- Lifts the nozzle of an upside-down spray can when a solenoid pulls, in a marking robot.
- Datum: nozzle axis, y to the rear, z up.
- Pivot: a 4 mm pin along x at y = -52, z = 0.5 mm, in a housing slot 24 mm wide, from y = -62, with its roof at z = 11 as far as y = -34 and at z = 16 behind that.
- The nozzle is 9 mm thick. Its 18 mm washer has its underside at z = 9.5 and needs 1.5 mm of free play.
- The pull comes from a 4 mm cross pin at y = 58, top at z = 0.5, which rises 8 mm between legs 24 mm apart. When the holder tips for loading, the lever slides 7 mm rearward over it. A wall stands at y = 75. The solenoid's stem hangs between the legs above the pin and rises with it: its tip is at z = 3, and from z = 6 up it carries a spring guide 14 mm across.
- Nothing below z = -8.
- Load: up to 30 N at the cross pin.
- Wet paint, solvent. 300 a year.

The lever must straddle the nozzle, carry a pin at one end and lie on another at the far end. A channel folded from 1.5 mm 304 does this: the web lifts the washer and two 12 mm cheeks carry the bending. It is 23 mm wide, half a millimetre clear on each side.

The web's top is at z = 8, which gives the 1.5 mm of play. Its 13.5 mm hole clears the nozzle by 2.25 mm all round, and leaves as much under the washer's rim. At full stroke the lever tilts by 4.2°, and 1.55 mm is left behind the nozzle.

Where the washer's rear edge bears, at y = 9, the cheeks alone have 72 mm³, and 30 N × 49 mm gives 20 MPa.

Behind y = 41 the web ends and the cheeks run on as two tails. From y = 46 their undersides are cut to z = 0.5, so they rest on the cross pin. Here they are only 4.5 mm high, the lever's weakest section: 30 N × 12 mm over 10 mm³ is 36 MPa. They end at y = 67, and at 74 after the slide, just short of the wall. The 4.1 mm eyes and the nozzle's hole are drilled after folding, to stay in line.

The model, in CadQuery:

```python
"""Spray lever. Lifts the nozzle by its washer; its cheeks run on past the web and through the clevis."""

import cadquery as cq

THIN_T = 1.5
LEVER_W, LEVER_ZS, LEVER_YS, LEVER_WEB_END, LEVER_TAIL_Y = 23, (-4, 8), (-57, 67), 41, 46
PIN_D, PIN_Y, PIN_Z, LEVER_EYE, NOZZLE_HOLE = 4, -52, 0.5, 4.1, 13.5
LINK_Z = PIN_Z - PIN_D / 2

t, (low, high), (front, rear) = THIN_T, LEVER_ZS, LEVER_YS
on_end = (True, False, False)

# Sheet of thickness t; the inside radius of every bend is t
inside = (
    cq.Workplane(origin=(0, front, low))
    .box(LEVER_W - 2 * t, rear - front, high - low - t, centered=on_end)
    .edges("|Y and >Z")
    .fillet(t)
)
lever = (
    cq.Workplane(origin=(0, front, low))
    .box(LEVER_W, rear - front, high - low, centered=on_end)
    .edges("|Y and >Z")
    .fillet(2 * t)
    .cut(inside)
)

web_end = cq.Workplane(origin=(0, LEVER_WEB_END, high - 2 * t)).box(2 * LEVER_W, rear, 4 * t, centered=on_end)
nozzle_hole = cq.Workplane("XY").circle(NOZZLE_HOLE / 2).extrude(2 * high)
eye = cq.Workplane("YZ").center(PIN_Y, PIN_Z).circle(LEVER_EYE / 2).extrude(LEVER_W, both=True)

# the tails lie on the link pin, and slide 7 further through the clevis as the holder tips
under_tails = (
    cq.Workplane(origin=(0, LEVER_TAIL_Y, LINK_Z + PIN_D / 2 - (high - low)))
    .box(2 * LEVER_W, rear, high - low, centered=on_end)
    .edges("|X")
    .fillet(t)
)

result = lever.cut(web_end).cut(nozzle_hole).cut(eye).cut(under_tails)
```
